- Holds a micro servo that works a carburettor through a sideways rod.
- Datum: on the front face of a plywood firewall; x forward, y left, z up from the rod's plane.
- Servo: output axis upright at x = 16, y = 0. Its ears rest at z = −13.8, with screw holes at x = 7.4 and 35.2. Its case, 22.8 × 12.2 mm, spans x = 9.9 to 32.7 and hangs 15.9 mm below the ears. Its 3 mm lead leaves the case's front end, 12 mm below the ears.
- Firewall: 3.4 mm holes at y = −18 and y = 2, z = −38; M3 screws come from behind.
- An engine-mount washer begins at y = 16.5.
- Rod force at stall: 28 N along y, at the ends of the throttle's travel.
- Petrol vapour, engine vibration.
- 20 a year.

The servo has to hang through a shelf that stands out from a wall. In sheet metal that means a fold, a window and two riveted nuts. One nylon print combines them, and nylon stands petrol.

The shelf is 7 mm thick, so the servo's tapping screws bite into 1.7 mm holes over their full length. Its window leaves 0.3 mm at the case's ends and right side, and is open on the left. A closed window would keep the servo out, because its 3 mm lead doesn't pass that gap. The servo slides in from the open side, with its ears above the shelf and its lead below. Its front ear then sits on an arm 7 mm square. If that arm took the rod's whole 28 N, 17.3 mm above its middle, it would see 9 MPa at its root, small for nylon. A 3 mm back plate runs down to the firewall screws, with a 4 mm fillet under the shelf where vibration would start a crack. Two 9 mm bosses, 7 mm deep, take melted-in M3 inserts. They lie below the servo case.

The rod pulls 38 mm above the screws: 28 N × 38 mm / 20 mm of pitch is 53 N on each, and 55 N with its 14 N share of the direct pull, small for M3. The bracket ends at y = 10, 6.5 mm clear of the washer.

The model, in CadQuery:

```python
"""Throttle bracket, in the aircraft's coordinates: the brief's datum lies at (-134, -56, -32), with the same axes."""

import cadquery as cq

SIDES = (1, -1)  # left, right
THICK_PLY = 6
FIREWALL_X = -137
THROTTLE_AT = (-118, 0, -32)
THROTTLE_ROD = 56
MICRO = dict(length=22.8, width=12.2, pitch=27.8, up=6.8, axis=6.1, collar=4, spline=(4.8, 3))

BRACKET_SCREWS = [(y - THROTTLE_ROD, THROTTLE_AT[2] - 38) for y in (-18, 2)]


def ear_holes(servo):
    middle = servo["axis"] - servo["length"] / 2
    return [(middle + i * servo["pitch"] / 2, 0) for i in SIDES]


def spline_top(servo):
    return servo["up"] + servo["collar"] + servo["spline"][1]


wall, top = FIREWALL_X + THICK_PLY / 2, THROTTLE_AT[2] - spline_top(MICRO)
ends = (-THROTTLE_ROD - 24, -THROTTLE_ROD + 10)
THROTTLE_SERVO = cq.Plane(origin=(THROTTLE_AT[0], -THROTTLE_ROD, top), xDir=(-1, 0, 0), normal=(0, 0, 1))

bracket = (
    cq.Workplane("XZ", origin=(0, ends[1], 0))
    .polyline([
        (wall, top),
        (THROTTLE_AT[0] + 24, top),
        (THROTTLE_AT[0] + 24, top - 7),
        (wall + 3, top - 7),
        (wall + 3, top - 30),
        (wall, top - 30),
    ])
    .close()
    .extrude(ends[1] - ends[0])
    .edges(cq.selectors.NearestToPointSelector((wall + 3, sum(ends) / 2, top - 7)))
    .fillet(4)
)

x0, x1 = MICRO["axis"] - MICRO["length"] - 0.3, MICRO["axis"] + 0.3
y0, y1 = -THROTTLE_ROD - ends[1] - 1, MICRO["width"] / 2 + 0.3
window = (
    cq.Workplane(THROTTLE_SERVO)
    .center((x0 + x1) / 2, (y0 + y1) / 2)
    .rect(x1 - x0, y1 - y0)  # open on the left: the servo's lead can't pass a closed window
    .extrude(-7)
)
screw_holes = cq.Workplane(THROTTLE_SERVO).pushPoints(ear_holes(MICRO)).circle(0.85).extrude(-7)
bracket = bracket.cut(window).cut(screw_holes)

firewall_side = cq.Workplane("YZ", origin=(wall, 0, 0))
bosses = firewall_side.pushPoints(BRACKET_SCREWS).circle(9 / 2).extrude(7)
bores = firewall_side.pushPoints(BRACKET_SCREWS).circle(4 / 2).extrude(5.5)

result = bracket.union(bosses).cut(bores)
```
